A centrifuge recognises its rotor by magnets that pass a fixed sensor. This part carries them under the rotor. Origin: rotor axis, on the rotor's flat underside; z up.
- It sits on the hub's stainless flange: 56 mm across, z 0 to −6.
- The flat underside of the rotor reaches to 70 mm radius.
- Two magnets, 6 mm across and 3 mm thick, 0.7 g each, pass over the sensor at 35 mm radius. The sensor's top is at z −21 and needs a gap of about 7 mm.
- A fixed cover lies at z −18. Its screw heads, at 31 mm radius, reach z −15.8.
- Speed: 14,000 rpm, so it must stay balanced.
- It is autoclaved with the rotor at 121 °C and washed with ethanol.
- 1,500 a year.

The sensor gap puts the magnets' faces at z −14. That makes the ring 14 mm high and leaves 4 mm above the cover and 1.8 mm above its screw heads.

It is turned from 6061-T6, light and not magnetic, and anodised against washing. The magnets sit opposite each other, so they balance. Each pulls outward with 0.0007 × 0.035 × 1,466² = 53 N. They lie in 6.1 mm pockets, 3 mm deep, and lean on almost 4 mm of metal, since the ring is 84 mm across. The glue only has to keep them from dropping.

The ring is shrunk onto the flange with 0.06 mm of interference, which needs no screws and keeps it centred. In the autoclave aluminium grows more than steel and takes about 0.035 mm of this; top speed takes under 0.01 mm. The ring stays tight in both cases.

CAD program (CadQuery, mm):

```python
"""Code ring."""

import cadquery as cq

SHRINK = 0.06  # interference of the rotor's shrink fits, matched within 0.01; they stay tight at top speed and in the autoclave
CODE_RING, CODE_R = (42, -14), 35  # radius, underside; the magnets pass 7 over their sensor
MAGNETS = [(0, -CODE_R), (0, CODE_R)]
HUB_FLANGE = 28


outer, foot = CODE_RING
underside = cq.Workplane("XY", origin=(0, 0, foot))
ring = underside.circle(outer).circle(HUB_FLANGE - SHRINK / 2).extrude(-foot)
magnets = cq.Workplane("XY", origin=(0, 0, foot)).pushPoints(MAGNETS).circle(3.05).extrude(3)

result = ring.cut(magnets)
```
